- Bearing for the inner end of a hand-turned steel shaft. A microscope stage has two such shafts, so 3,000 are needed a year.
- Shaft journal: 2.97 mm diameter. It runs 2.7 mm beyond the shaft's teeth, which are 4.4 mm across.
- Housings: anodised aluminium, each with a 4.6 mm H6 seat.
- First housing, measured from the end where the knob is: teeth end at 69.2 mm, housing ends at 72 mm. The seat is open at that far end.
- Second housing, measured the same way: teeth end at 14.8 mm, seat from 15.5 to 18 mm, blind. It is reached only through a 4.7 mm bore.
- Load: about 170 N sideways when a knob is forced with 0.3 N m (157 N round the screw and 81 N away from it, nearly all at this end). No end thrust.
- Slow turning, in grease, 5 to 40 °C.

The same bush should suit both housings, and the blind one sets the limits. It has to pass a 4.7 mm bore and then grip in a 4.6 mm seat. I turn it to 4.625 mm, h6, which is 0.009 to 0.025 mm tight in the seat and still slips through the bore. A 0.3 mm chamfer on the leading edge starts it straight.

The bore is 3 mm, which gives the journal 0.03 mm of play before the bush is pressed in. The seat then squeezes the bore by nearly half of the tightness, 0.004 to 0.012 mm, so 0.018 to 0.026 mm of play is left. The shaft still turns freely in that. More would add to the lost motion of the drive.

A length of 2 mm fits on the journal and stays clear of the teeth in both places. Under a forced knob the pressure is 170/(3 x 2) = 28 MPa, which brass carries at this slow, greased turning. C360 also turns and reams cleanly, and steel runs better on it than on the aluminium housing. The bush is blackened.

CAD program (build123d, mm):

```python
"""End bush. The chamfered end goes in first; z = 0 is the plain end.

Measured from the knob end, the plain end sits at 71.7 mm in the first housing and at 15.5 mm in the second.
"""

from build123d import *

LEAD_IN = 0.3
SHAFT_D = 3
BUSH_D = 4.6
PRESS = 0.025
BUSH_L = 2


def turned(steps, ends=(0, 0)):
    """A round piece along z from (diameter, from, to) steps, with chamfered ends."""
    with BuildPart(mode=Mode.PRIVATE) as piece:
        with BuildSketch(Plane.XZ):
            Polygon((0, steps[0][1]), *[(d / 2, z) for d, *zs in steps for z in zs], (0, steps[-1][2]), align=None)
        revolve(axis=Axis.Z)
        for end, size in zip((0, -1), ends):
            if size:
                chamfer(piece.faces().sort_by(Axis.Z)[end].edges(), size)
    return piece.part


bore = SHAFT_D
d = BUSH_D + PRESS
length = BUSH_L
ends = (0, LEAD_IN)

with BuildPart() as ring:
    add(turned([(d, 0, length)], ends))
    Hole(bore / 2)

result = ring.part
```
